A robot's forearm has a service opening in one flat side, leading to the room where two motors sit. This part closes it.

- Seat: a flat recess, 96 × 65 mm with 8 mm corner radii, sunk 2 mm into the forearm's side.
- Four M4 threads at the corners of an 80 × 49 mm rectangle, centred in the recess.
- A rubber gasket, 94 × 63 mm and 1 mm thick, lies under the part. It has a 14 mm wide rim and should be squeezed by about a fifth.
- The outer face may stand at most 2 mm above the forearm's side, screw heads apart.
- Coolant mist and chips outside; IP54.
- It is opened rarely, with a hand tool.
- 2,000 a year.

A flat sheet is enough, since the gasket does the sealing. It has the gasket's outline, 94 by 63 mm with 7 mm corners, so it drops into the recess with 1 mm round it and presses on the whole rim.

The sheet must not bow between screws that stand 80 mm apart. Steel is about three times as stiff as aluminium of the same thickness, so I take 2 mm DC01. Even this sheet can't press solid rubber tight along the long sides. To squeeze the 14 mm rim by a fifth, rubber of middling hardness (3.6 MPa) needs about 0.7 MPa, or 10 N per mm of length. Half the sheet's width, as a beam over 80 mm, would bow by 1.2 mm under that, six times the 0.2 mm squeeze, so the rim would stay almost loose midway between the screws. So I ask the gasket's designer for soft closed-cell nitrile sponge, 2 mm thick, in place of the 1 mm rubber, with the same outline and a 10 mm hole at each screw. That needs only about 0.05 MPa, and the sheet then bows by less than 0.1 mm of a 0.4 mm squeeze. But this is only about 40 N at each screw, and a tightened M4 would crush the sponge flat. So two plain M4 washers, 0.8 mm thick each, lie under the sheet round each screw, in the sponge's holes, and stop the sheet at 1.6 mm. That leaves 2 mm of sponge outside each hole and about 6 mm between it and the opening. The outer face stands 1.6 mm above the forearm's side, within the 2 mm allowed. But the gasket is still 1 mm solid rubber, on which the long sides don't seal as they should, so it must change before the hatch is made. Whether four screws press the long sides hard enough is still to be tested with spray.

The four holes are 4.5 mm, so the screws find their threads without reaming. Outline and holes are laser cut in one pass and nothing is bent. Paint keeps the coolant from rusting it.

CAD program (CadQuery, mm):

```python
"""Hatch. x and y are counted from the forearm's origin: the recess's centre is at (546, -26.5). z = 0 is the outer face, and z = 2 lies on the gasket, which is still to be changed to sponge, and, round each screw, on two M4 washers that stop it at 1.6 mm."""

import cadquery as cq

CLEARANCE = {3: 3.4, 4: 4.5, 5: 5.5, 6: 6.6, 8: 9, 10: 11, 12: 13.5, 16: 18}

HATCH = (499, -58, 593, 5)
HATCH_SPOTS = [(x, y) for x in (HATCH[0] + 7, HATCH[2] - 7) for y in (HATCH[1] + 7, HATCH[3] - 7)]
THICKNESS = 2

result = (
    cq.Workplane("XY")
    .box(HATCH[2] - HATCH[0], HATCH[3] - HATCH[1], THICKNESS, centered=False)
    .translate((HATCH[0], HATCH[1], 0))
    .edges("|Z")
    .fillet(7)
    .faces(">Z")
    .workplane(origin=(0, 0, THICKNESS))
    .pushPoints(HATCH_SPOTS)
    .hole(CLEARANCE[4])
)
```
